60 a year: the lengthwise member under each side of a mining truck's equipment housing roof. The 4 mm steel roof lies on top and is held by M8 screws from above, 196, 796, 1,396 and 1,996 mm from the member's rear end. Nobody can reach a nut from inside.

That rear end is welded to the housing's back wall. Two 100 mm square posts stand under the member with their centres 536 and 1,896 from the same end. Two 100 mm cross members meet its inner face at 100 and 1,896. It carries half of a roof of about 180 kg, plus two people who stand on it during service, and it sees rain and dust.

Posts and cross members are 100 square, so a 100 square tube meets them flush and needs only straight saw cuts. I cut it to 2,096, which puts the front end 100 beyond the last screw.

Strength hardly matters. Two people midway between the posts, 2 kN over 1.36 m, give 0.7 kN m and about 9 MPa. The roof screws set the wall instead. With no access for nuts, the tube itself has to be tapped, and an 8 mm wall gives an M8 screw one diameter of thread. That saves welding in nuts or strips.

The four holes go through the top wall only, so the other three faces stay whole. S355 tube welds to posts and ties without preheat.

CAD program (FreeCAD, mm):

```python
"""Roof rail. Its rear end lies on z = 0 and its front end at the top; the face under the roof looks to +Y."""

import FreeCAD as App
import Part
from FreeCAD import Vector

POST = 100
RAIL_WALL = 8
POST_X = 1950
ROOF_RAIL_Y = (-6200, -4104)
ROOF_SCREWS = [(s * POST_X, y) for y in (-6100, -5500, -4900, -4300) for s in (-1, 1)]


def rounded_bar(size, radius, length):
    bar = Part.makeBox(size, size, length, Vector(-size / 2, -size / 2, 0))
    upright = [e for e in bar.Edges if abs(e.CenterOfMass.z - length / 2) < 0.01]
    return bar.makeFillet(radius, upright)


def square_tube(size, wall, length):
    outer = rounded_bar(size, 2 * wall, length)
    inner = rounded_bar(size - 2 * wall, wall, length)
    return outer.cut(inner)


RAIL_SCREWS = [ROOF_RAIL_Y[1] - y for x, y in ROOF_SCREWS if x > 0]

part = square_tube(POST, RAIL_WALL, ROOF_RAIL_Y[1] - ROOF_RAIL_Y[0])
holes = [Part.makeCylinder(4, RAIL_WALL, Vector(0, POST / 2, z), Vector(0, -1, 0)) for z in RAIL_SCREWS]

result = part.cut(holes)
Part.show(result)
```
